Front half of an IP44 outlet box, carrying socket, knob and switch. Datum: centre of the front face; z is outward.

- Base: 180 × 110 mm, joint at z −30, four 3.5 mm screws at 168 × 98. Its groove, centred 2.3 mm inside the outline and stepped inside the screws, holds a 2 mm cord 3.6 mm deep.
- Socket: flange screws, 5 mm, at 60 × 68 about (−27.5, 5.3). The barrel needs a window 70 × 75 about (−27.5, 8.7), plus 39 mm wide down to y −36.
- Knob: axis (56.5, 0), skirt 52, hub 18 with a 2 mm O-ring. It turns 60° clockwise from OFF to ON, and its window shows a 10 mm flag stuck on the cover at (39.2, 0) for OFF and (47.9, 15) for ON.
- Label: 33.5 × 15.5, 0.2 mm thick, about (48.5, −39.5).
- Slide: z −12 to −15.5, with 6.3 mm slots guided at (20, −33) and (50, −33). It stops there with 231 N along x. The knob's crank pushes it 15.7 mm off the guides' line, which adds 121 N along y at each guide.
- Switch plate: front at z −15.8, 3.5 mm screws at (24, ±43.5) and (81, ±32).

Trapped water must be able to drain. 30,000 a year.

Everything hangs on this piece, so I mould it in one shot of PC-ABS V0 and let it locate socket, knob, slide and switch. The front is 2.5 mm thick and the sides about 3 mm, with 1° of draft outside.

A tongue 2 mm high presses the cord to 1.6 mm. The corner screws stand in wells outside it. The flange screws bite in closed bosses, so water along a thread stops there.

A collar under the knob holds an 18.2 mm bearing and a 21.1 mm seat for the O-ring. The slide runs on two 6 mm posts that widen to 8.5 mm at the root. All 231 N on one post, 11.3 mm from its root, with the 121 N across it, gives 49 MPa; a web between the posts shares the push along x.

Four more posts carry the switch plate. In the bottom wall, a 5 mm knock-out with a 0.8 mm skin can be opened as a drain.

CAD program (CadQuery, mm):

```python
"""Cover."""

from math import cos, radians, sin, tan
import cadquery as cq

DRAFT, FINE, WALL, PLAY = 1, 0.6, 2.5, 0.3
PILOT, CLEAR, BOSS = 2.9, 3.9, 7.5  # for 3.5 mm tapping screws
BOX_W, BOX_H, BOX_R = 180, 110, 6
RIM_Z = -30
CORNERS = [(x * (BOX_W / 2 - BOX_R), y * (BOX_H / 2 - BOX_R)) for x in (-1, 1) for y in (-1, 1)]
RECESS_W, RECESS_H, RECESS_R, RECESS_DEPTH = 19.5, 11.5, 6.5, 3
SCREW_WELL, SCREW_SEAT_Z = 8.2, -8.5
SEAL_INSET = 2.3
TONGUE_W = 1.4
TONGUE_H = 2
SQUEEZE = 0.2
RIB_PITCH = 50
WEEP_D, WEEP_X, WEEP_Z, WEEP_SKIN = 5, -10, -26.5, 0.8  # drain knock-out, IEC 60309-1
LABEL_AT, LABEL_W, LABEL_H, FILM = (48.5, -39.5), 33.5, 15.5, 0.2
SOCKET_X, SOCKET_Y, SOCKET_Z, TILT = -27.5, 2.5, 23, 15
FLANGE_Y = 5.3
FLANGE_HOLES = [(SOCKET_X + x, FLANGE_Y + y) for x in (-30, 30) for y in (-34, 34)]
LOCK_W = 37
KNOB_X = 56.5
PLINTH_D = 53
PLINTH_H = 1.5
THROW = 60  # from one index tick on the cover to the other
WINDOW_R = 17.3
WINDOW_D = 8
TICK_R = 30.5
HUB_D = 18
O_CORD = 2
O_SEAT_Z = 1.3
SLIDE_Z = -12
SLIDE_T = 3.5
SLIDE_Y = -33
GUIDE_XS = (20, 50)
GUIDE_D = 6
PLATE_HOLES = [(x, s * y) for x, y in ((24, 43.5), (81, 32)) for s in (-1, 1)]
PLATE_Z = SLIDE_Z - SLIDE_T - PLAY


def level(z):
    return cq.Workplane("XY", origin=(0, 0, z))


def polar(r, angle):
    return r * cos(radians(angle)), r * sin(radians(angle))


def rounded(w, h, r):
    return cq.Sketch().rect(w, h).vertices().fillet(r).reset()


def pegs(points, d, start, end, draft=DRAFT):
    """Round bosses or holes along z at the points: d across at start, drafted toward end."""
    length = abs(end - start)
    root, pull = cq.Vector(0, 0, start), cq.Vector(0, 0, 1 if end > start else -1)
    tip = d / 2 - length * tan(radians(draft))
    if draft:
        solid = cq.Solid.makeCone(d / 2, tip, length, root, pull)
    else:
        solid = cq.Solid.makeCylinder(d / 2, length, root, pull)
    return cq.Workplane("XY").pushPoints(points).eachpoint(lambda at: solid.moved(at))


def seal_line(inset):
    """The box's outline, led inside the corner screws"""
    notch = 3.6 + inset
    x, y = BOX_W / 2 - BOX_R - notch + 0.05, BOX_H / 2 - BOX_R - notch + 0.05
    inner = cq.selectors.BoxSelector((-x, -y, -1), (x, y, 1))
    return (
        cq.Sketch()
        .rect(BOX_W - 2 * inset, BOX_H - 2 * inset)
        .rarray(BOX_W, BOX_H, 2, 2)
        .rect(2 * (BOX_R + notch), 2 * (BOX_R + notch), mode="s")
        .reset()
        .vertices(-inner)
        .fillet(5.9 - inset)
        .reset()
        .vertices(inner)
        .fillet(notch)
        .reset()
    )


def opening():
    """The hole that passes the leaning socket"""
    y = SOCKET_Y + SOCKET_Z * tan(radians(TILT))
    slot = cq.Workplane("XY", origin=(SOCKET_X, y, 0)).slot2D(74.8, 70.2, 90).extrude(-WALL)
    lock = cq.Workplane("XY", origin=(SOCKET_X, y - 36.5, 0)).placeSketch(rounded(LOCK_W + 2, 16, 2)).extrude(-WALL)
    return slot.union(lock)


def weep(reach=WALL):
    """The drain knock-out in the cover's bottom wall, which is the box's lowest place"""
    return (
        pegs([(0, 0)], WEEP_D, WEEP_SKIN, WEEP_SKIN + reach, -DRAFT)
        .rotate((0, 0, 0), (1, 0, 0), 90)
        .translate((WEEP_X, SEAL_INSET + TONGUE_W / 2 - BOX_H / 2, WEEP_Z))
    )


cover = level(RIM_Z).placeSketch(rounded(BOX_W, BOX_H, BOX_R)).extrude(-RIM_Z, taper=DRAFT)
recesses = (
    level(0)
    .rarray(BOX_W, BOX_H, 2, 2)
    .placeSketch(rounded(2 * RECESS_W, 2 * RECESS_H, RECESS_R))
    .extrude(-RECESS_DEPTH)
)
cover = cover.cut(recesses).faces(">Z").edges().fillet(1.2)

# bevels along the top and the bottom
bevel = (
    cq.Workplane("YZ")
    .polyline([(BOX_H / 2 - 4.7, 1), (BOX_H / 2, -RECESS_DEPTH), (BOX_H / 2, 1)])
    .close()
    .extrude(BOX_W / 2, both=True)
)
cover = cover.cut(bevel).cut(bevel.mirror("XZ"))

# sealing tongue
cover = cover.union(level(RIM_Z).placeSketch(seal_line(SEAL_INSET - TONGUE_W / 2)).extrude(-TONGUE_H))

# the room inside
room_h = TONGUE_H - RIM_Z - WALL
room_inset = SEAL_INSET + TONGUE_W / 2
room = (
    level(RIM_Z - TONGUE_H)
    .placeSketch(
        seal_line(room_inset),
        seal_line(room_inset + room_h * tan(radians(FINE))).moved(cq.Location(cq.Vector(0, 0, room_h))),
    )
    .loft(ruled=True)
)
room = room.cut(
    level(-WALL)
    .rarray(BOX_W, BOX_H, 2, 2)
    .placeSketch(rounded(2 * (RECESS_W + WALL), 2 * (RECESS_H + WALL), RECESS_R + WALL))
    .extrude(-RECESS_DEPTH)
)
cover = cover.cut(room)

cover = (
    cover.cut(pegs(CORNERS, SCREW_WELL, -RECESS_DEPTH, SCREW_SEAT_Z))
    .cut(pegs(CORNERS, SCREW_WELL, RIM_Z, SCREW_SEAT_Z - 3))
    .cut(pegs(CORNERS, CLEAR, 0, RIM_Z, 0))
)

# closed bosses
cover = (
    cover.union(pegs(FLANGE_HOLES, 10.4, -WALL, SLIDE_Z + PLAY))
    .cut(pegs(FLANGE_HOLES, 4.1, 0, -10.6, FINE))
    .cut(opening())
)

# collar under the knob, its bearing and O-ring seat
knob = [(KNOB_X, 0)]
cover = (
    cover.union(pegs(knob, PLINTH_D, 0, PLINTH_H))
    .cut(pegs(knob, PLINTH_D - 2 * WALL, -WALL, PLINTH_H - WALL))
    .union(pegs(knob, HUB_D + 5.8, -WALL, O_SEAT_Z + 2.2))
    .cut(pegs(knob, HUB_D + 0.2, O_SEAT_Z, -WALL, FINE))
    .cut(pegs(knob, HUB_D - 0.1 + 2 * O_CORD * (1 - SQUEEZE), O_SEAT_Z, O_SEAT_Z + 3, 0))
)
# the flags lie sunk, clear of the knob
windows = [(KNOB_X + x, y) for x, y in (polar(WINDOW_R, 180 - THROW), polar(WINDOW_R, 180))]
cover = cover.cut(pegs(windows, WINDOW_D + 2.4, PLINTH_H, PLINTH_H - PLAY, 0))

# OFF and ON ticks and the arrow between them
first, last = 186 - THROW, 174
marks = (
    cq.Workplane("XY")
    .moveTo(*polar(TICK_R + 1, first))
    .threePointArc(polar(TICK_R + 1, (first + last) / 2), polar(TICK_R + 1, last))
    .tangentArcPoint(polar(TICK_R, last), relative=False)
    .threePointArc(polar(TICK_R, (first + last) / 2), polar(TICK_R, first))
    .tangentArcPoint(polar(TICK_R + 1, first), relative=False)
    .close()
    .extrude(0.6)
)
marks = marks.union(cq.Workplane("XY").polarArray(TICK_R, 180 - THROW, THROW, 2).rect(5, 1).extrude(0.6))
for tip, heel in ((178.5, 172), (181.5 - THROW, 188 - THROW)):
    r = TICK_R + 0.5
    end = 1.75 if tip > heel else -1.75
    half = 1.5 - 3.5 / tan(radians(72))
    head = (
        cq.Workplane("XY")
        .polyline([(r - 1.5, -end), (r + 1.5, -end), (r + half, end), (r - half, end)])
        .close()
        .extrude(0.6)
        .rotate((0, 0, 0), (0, 0, 1), (tip + heel) / 2)
    )
    marks = marks.union(head)
cover = cover.union(marks.translate((KNOB_X, 0, 0)))

label = (
    cq.Workplane("XY", origin=(*LABEL_AT, 0))
    .placeSketch(rounded(LABEL_W + 1, LABEL_H + 1, 1.5))
    .extrude(-FILM)
)
cover = cover.cut(label)

# wall ribs
cover = cover.union(level(-WALL).rarray(RIB_PITCH, BOX_H - 8, 3, 2).rect(1.6, 4).extrude(-11, taper=DRAFT))

# web that braces the slide posts
web = (
    cq.Workplane("XY", origin=(sum(GUIDE_XS) / 2, SLIDE_Y, -WALL))
    .rect(GUIDE_XS[1] - GUIDE_XS[0], 1.5)
    .extrude(SLIDE_Z + WALL + 0.5, taper=FINE)
)
cover = cover.union(web)

# slide posts
guides = [(x, SLIDE_Y) for x in GUIDE_XS]
cover = (
    cover.union(pegs(guides, GUIDE_D + 2.5, -WALL, SLIDE_Z + 0.1))
    .union(pegs(guides, GUIDE_D, SLIDE_Z + 0.1, PLATE_Z, FINE))
    .cut(pegs(guides, 3, PLATE_Z, -WALL, FINE))
)

# plate posts
cover = (
    cover.union(pegs(PLATE_HOLES, BOSS, -WALL, PLATE_Z))
    .cut(pegs(PLATE_HOLES, PILOT, PLATE_Z, -3.5, FINE))
    .cut(weep())
)

result = cover
```
